Where the lid of a plywood carrying case meets its body, this part edges the lid's shorter sides, 336 mm long outside, and keeps lid and body in line when shut; the yearly need is 1,200. From the parting plane: the 4 mm wall's edge lies 3 mm up, its outer face 1.2 mm in from the case's outside; the body's rim opposite has a groove 2 mm wide and 1.7 mm deep, centred 3.3 mm in; similar rims meet it square at both corners. Three 3 mm rivets pass 11.5 mm up, at the middle and 142 mm to each side, and the middle one also holds a lid stay that pulls with 67 N when someone leans on the open lid.

The section is constant over the whole length, so it is an extrusion in 6063-T6, which gives thin legs and a clean surface.

It is a channel 4.2 mm wide that takes the plywood's edge with 0.2 mm to spare for glue. The outer leg is 16 mm long, so that the rivets 11.5 mm up pass through it. The inner leg stops at 8 mm, below the rivets, and only holds the edge.

A 3 mm web separates wall and parting plane. On it stands a tongue 1.4 mm wide and 1.4 mm high. In the groove it has 0.3 mm on each side and at its tip, so the flat faces meet first and the tongue only locates.

Both ends are mitred at 45°, which carries the tongue round the corner. At the stay's rivet, 67 N on 3 × 1.2 mm of leg gives 19 MPa of bearing pressure, which the alloy takes easily.

The model, in build123d:

```python
"""Short tongue rim."""

from build123d import *

CASE_W = 400
CASE_H = 336
PANEL_T = 4
ALU_T = 1.2
RIM_W, RIM_WEB, RIM_INNER, TONGUE = 16, 3, 8, 1.4
RIVET_HOLE = 3.2
RIVET_IN = 26
RIM_RIVET = 11.5
FITTING_X = 130
FITTING_PITCH = 24
CUT = Mode.SUBTRACT
SIDES = (1, -1)


def outline(corners, plane=Plane.XY, inset=0):
    """A sketch through corners (x, y) or (x, y, radius)."""
    points = [c[:2] for c in corners]
    if sum(a[0] * b[1] - a[1] * b[0] for a, b in zip(points, points[1:] + points[:1])) < 0:
        points.reverse()
    with BuildSketch() as sketch:
        Polygon(*points, align=None)
        if inset:
            offset(amount=-inset, kind=Kind.INTERSECTION)
        for x, y, radius in (c for c in corners if len(c) > 2 and c[2]):
            fillet(sketch.vertices().sort_by_distance((x, y, 0))[0], max(radius - inset, 0.5) if inset else radius)
    return plane.location * sketch.sketch


def rod(d, z0, z1, at=((0, 0),), mode=Mode.ADD, axis="z"):
    """Round bosses or holes along an axis; at lists their places on the two other axes, in the order x, y, z."""
    mid = (z0 + z1) / 2
    with Locations(*({"x": (mid, a, b), "y": (a, mid, b), "z": (a, b, mid)}[axis] for a, b in at)):
        Cylinder(d / 2, abs(z1 - z0), rotation={"x": (0, 90, 0), "y": (90, 0, 0), "z": (0, 0, 0)}[axis], mode=mode)


SKIN = ALU_T + PANEL_T
FITTING_RIVETS = [side * FITTING_X + k * FITTING_PITCH / 2 for side in SIDES for k in SIDES]
LONG_RIM_RIVETS = [*FITTING_RIVETS, *(side * (CASE_W / 2 - RIVET_IN) for side in SIDES)]
SHORT_RIM_RIVETS = [k * (CASE_H / 2 - RIVET_IN) for k in (-1, 0, 1)]


def rim_section(tongue):
    """A U with a longer outer leg that takes the wall's edge: x inward from the outside, y from the parting toward the wall."""
    slot, mid = SKIN + 0.2, (SKIN + 0.2 + ALU_T) / 2
    half, deep = (TONGUE / 2, -TONGUE) if tongue else (TONGUE / 2 + 0.3, TONGUE + 0.3)
    return [(0, 0), (mid - half, 0), (mid - half, deep), (mid + half, deep), (mid + half, 0), (slot + ALU_T, 0), (slot + ALU_T, RIM_INNER), (slot, RIM_INNER),
        (slot, RIM_WEB), (ALU_T, RIM_WEB), (ALU_T, RIM_W), (0, RIM_W)]


long = False
tongue = True

half = (CASE_W if long else CASE_H) / 2
with BuildPart() as part:
    extrude(outline(rim_section(tongue)), amount=half, both=True)
    for side in SIDES:
        split(bisect_by=Plane((0, 0, side * half), z_dir=(1, 0, side)), keep=Keep.BOTTOM)
    rod(RIVET_HOLE, 0, ALU_T, [(RIM_RIVET, z) for z in (LONG_RIM_RIVETS if long else SHORT_RIM_RIVETS)], CUT, "x")

result = part.part
```
